We need a chin for the front of a wheeled therapy cart, under its front panel. Take x forward and y sideways from the cart's middle, z up from the floor.

The front panel ends above it at z 186, where its face is at x 406. The side skirts meet it at y ±168. Leave a 0.6 mm gap at each seam, half of it to either side of these lines. Two blocks on the base plate hold it from behind: their faces are at x 403, y ±55, z 138 to 160.

The front wheels are Ø200 and 34 wide, with centres at x 244, y ±146, z 100. They must turn freely, with 5 mm beside them. Keep 25 mm or more above the floor, and let the chin slope back so that it rides over a door sill.

It gets knocked by door frames and wetted by floor cleaner. 300 a year.

The shape is a shallow shell that is open to the rear, so it lifts off a forming tool without undercuts. ABS with a 3 mm wall, vacuum formed, routed and painted, takes knocks and needs only a cheap tool at 300 a year.

The face stays upright down to about z 137, which gives the two blocks a flat seat. Below that it curls back in a large curve, 150 mm deep and 115 high, and is cut off at z 32.

The lower edge then lies near x 317. That is just where the wheel is at this height: 244 + √(100² - 68²) = 317. Without relief the tyres would rub. So two slots with 14 mm corners run up into the chin. They start at y 123, which leaves 6 mm beside the wheel's inner face at 129, and they run out at the side seam. They reach forward to x 368, 24 mm ahead of the tyre's foremost point.

CAD program (build123d, mm):

```python
"""Front skirt."""

import functools
import math
from build123d import *

WALL = 3  # formed ABS covers
SEAM_Y, SEAM_GAP = 168, 0.6  # the side covers meet the middle ones here, so that each leaves its forming tool
DECK_Z = 835
HUMP_Z = 881
BAND_Z = 730
SKIRT_Z = 186
BELLY_Z = 22
REAR_BAND_X, REAR_WAIST_X, REAR_FOOT_X, REAR_HEM_X = -374, -356, -403, -417
FRONT_X, FRONT_FOOT_X = 402, 406
RECESS_Y = 194
FLANK_Y = 206
FOOT_Y = 214
POCKET_Y = 196
SURROUND_Y = 234
HUMP_X, HUMP_TOP_R, HUMP_FOOT_R = 175, 116, 178
SLOPE_X, SLOPE_ANGLE = 266, 46  # where the screen's slope leaves the hump
STEP_X, STEP_KNEE_Z, STEP_R = 222, 588, 182  # front edge of the side recess
TRIM_X = 247
TRIM_Z = 162
SKIRT_HEM = [(-440, 99), (-272, 86, 0, 60), (-174, 34, 0, 40), (440, 32)]
STOP_Z = 610
STOP_DISH_D = 76
STOP_DISH = 12


def ease(value, start, end):
    """0 at start and 1 at end, with a smooth ramp between."""
    t = min(max((value - start) / (end - start), 0), 1)
    return t * t * (3 - 2 * t)


def mix(a, b, share):
    return a + (b - a) * share


def rounded(a, b, ra, rb):
    """How far a point lies outside an edge rounded ra by rb, from how far it lies outside the edge's two faces."""
    p, q = max(a / ra + 1, 0), max(b / rb + 1, 0)
    return (math.hypot(p, q) - 1) * (ra * p * p + rb * q * q) / (p * p + q * q) if p or q else max(a, b)


def flank(x, z):
    """Half the cart's width: recess, raised front band, foot, vent pocket and wheel surround."""
    wheel = math.hypot(x - TRIM_X, z - TRIM_Z)
    step = rounded(rounded(x - STEP_X, 0.73 * (x - STEP_X) + 0.68 * (z - STEP_KNEE_Z), 16, 16), STEP_R - wheel, 16, 16)
    soft = mix(17, 80, ease(z, 620, 790))
    y = mix(RECESS_Y, FLANK_Y, ease(step, -soft, soft))
    y = mix(y, FOOT_Y, ease(z, 275, 190))
    y = mix(y, POCKET_Y, ease(rounded(z - 146, 0.78 * (-228 - x) + 0.63 * (z - 130), 20, 20), 14, -14))
    return mix(y, SURROUND_Y, ease(wheel, 176, 112))


def rear(z):
    """The rear face: top band, waist, foot and flared hem. The band leans 2 degrees for draft."""
    x = mix(REAR_WAIST_X, REAR_BAND_X + 0.035 * (z - BAND_Z), ease(z, BAND_Z - 18, BAND_Z + 14))
    return mix(mix(x, REAR_FOOT_X, ease(z, 282, 200)), REAR_HEM_X, ease(z, 137, 80))


def front(y, z):
    """The front face, with its foot and the dish round the stop button."""
    return mix(FRONT_X, FRONT_FOOT_X, ease(z, 320, 180)) - STOP_DISH * ease(math.hypot(y, z - STOP_Z), STOP_DISH_D / 2 + 4, 18)


def roof(x, y):
    """The deck, and the hump that rises from it round the pad and widens toward the screen."""
    reach = math.hypot(min(x - HUMP_X, 0), y) - 60 * ease(x, HUMP_X - 50, HUMP_X + 110)
    return mix(DECK_Z, HUMP_Z, ease(reach, HUMP_FOOT_R, HUMP_TOP_R))


SLOPE_SIN, SLOPE_COS = math.sin(math.radians(SLOPE_ANGLE)), math.cos(math.radians(SLOPE_ANGLE))


def skin(x, y, z):
    """How far a point lies outside the covers."""
    y, low = abs(y), ease(z, 150, 40)
    side = y - flank(x, z)
    if x < 0:
        radius = mix(110, 90, ease(z, 282, 200))
        walls = rounded(rounded(rear(z) - x, side, radius, radius), BELLY_Z - z, 35, 38)
    else:
        chin = rounded(x - front(y, z), BELLY_Z - z, 150, 115)
        walls = rounded(chin, side, mix(mix(70, 60, ease(z, 320, 180)), 38, low) if x > 140 else 38, mix(mix(85, 105, ease(z, 320, 180)), 35, low))
    top = rounded(z - roof(x, y), (x - SLOPE_X) * SLOPE_SIN + (z - HUMP_Z) * SLOPE_COS, 10, 10) if z > 600 else z - DECK_Z
    edge = mix(32, mix(10, 48, ease(y, 100, 185)), ease(x, 150, 280))
    return rounded(walls, max(top, z - roof(x, y)), edge, edge)


def fan(low, high, step, before=0, after=0):
    """Starts and leans of rays along one side of a cover: upright between low and high, and fanning out by so many degrees at the ends."""
    count, leans = round((high - low) / step), lambda angle: [math.tan(math.radians(a)) for a in range(5, angle + 1, 5)]
    return [*((low, -t) for t in leans(before)[::-1]), *((mix(low, high, k / count), 0) for k in range(count + 1)), *((high, t) for t in leans(after))]


RAYS = {"side": lambda: [[((x, -100, z), (u, -1, v)) for x, u in fan(-265, 300, 10, 70, 65)] for z, v in fan(120, 740, 10, 65, 70)],
        "deck": lambda: [[((x, y, 700), (u, 0, 1)) for y, _ in fan(-172, 172, 7)] for x, u in fan(-265, 290, 8, 80, 80)],
        "rear": lambda: [[((-200, y, z), (-1, 0, 0)) for y, _ in fan(-174, 174, 8)] for z, _ in fan(74, 754, 7)],
        "front": lambda: [[((255, y, z), (1, 0, v)) for y, _ in fan(-176, 176, 7)] for z, v in fan(140, 756, 7, 70)],
        "seam": lambda: [[((x, -y, 700), (u, 0, 1)) for y, _ in fan(SEAM_Y - STRIP[0] / 2, SEAM_Y + STRIP[0] / 2, 4)] for x, u in fan(-265, 290, 8, 55, 55)]}
STRIP, BOND = (24, 2), 0.1  # the strip under each of the deck's seams, and a bond line
LAYERS = {"seam": (WALL + BOND, WALL + BOND + STRIP[1])}


def reach_skin(start, way, depths):
    """The points that lie so deep under the place where a ray meets the skin."""
    near, far, size = 0, 300, math.hypot(*way)
    at = lambda t: [s + t * w / size for s, w in zip(start, way)]
    for _ in range(20):
        near, far = ((near + far) / 2, far) if skin(*at((near + far) / 2)) < 0 else (near, (near + far) / 2)
    x, y, z = at(near)
    normal = Vector(skin(x + 1, y, z) - skin(x - 1, y, z), skin(x, y + 1, z) - skin(x, y - 1, z), skin(x, y, z + 1) - skin(x, y, z - 1)).normalized()
    return [Vector(x, y, z) - normal * depth for depth in depths]


@functools.cache
def sheet_faces(name):
    """The outer and the inner face of one side of the cart, each lofted through its sections."""
    rows = [[reach_skin(*ray, LAYERS.get(name, (0, WALL))) for ray in row] for row in RAYS[name]()]
    section = lambda row, k: Wire([Edge.make_spline([pair[k] for pair in row], parameters=list(range(len(row))))])
    return [Shell.make_loft([section(row, k) for row in rows]).face() for k in (0, 1)]


@functools.cache
def formed(name):
    """That side as a sheet of even wall, before it is trimmed."""
    outer, inner = sheet_faces(name)
    solid = Solid(Shell([outer, inner, *(Face.make_surface_from_curves(a, b) for a, b in zip(outer.edges(), inner.edges()))]))
    return solid.fix()


MIDDLE = 2 * SEAM_Y - SEAM_GAP


def strip(name, low, high, end=500):
    """A middle cover between two heights, and behind x = end."""
    return formed(name) & Solid.make_box(500 + end, MIDDLE, high - low, Plane((-500, -MIDDLE / 2, low)))


WHEEL_NOTCH = (86, 60, 14)  # the wheels' slots run up into the chin
WHEEL_NOTCHES = [(325, side * 153) for side in (-1, 1)]

with BuildPart() as skirt:
    add(strip("front", SKIRT_HEM[-1][1], SKIRT_Z - SEAM_GAP / 2))
    with BuildSketch(), Locations(WHEEL_NOTCHES):
        RectangleRounded(*WHEEL_NOTCH)
    extrude(amount=100, mode=Mode.SUBTRACT)

result = skirt.part
```
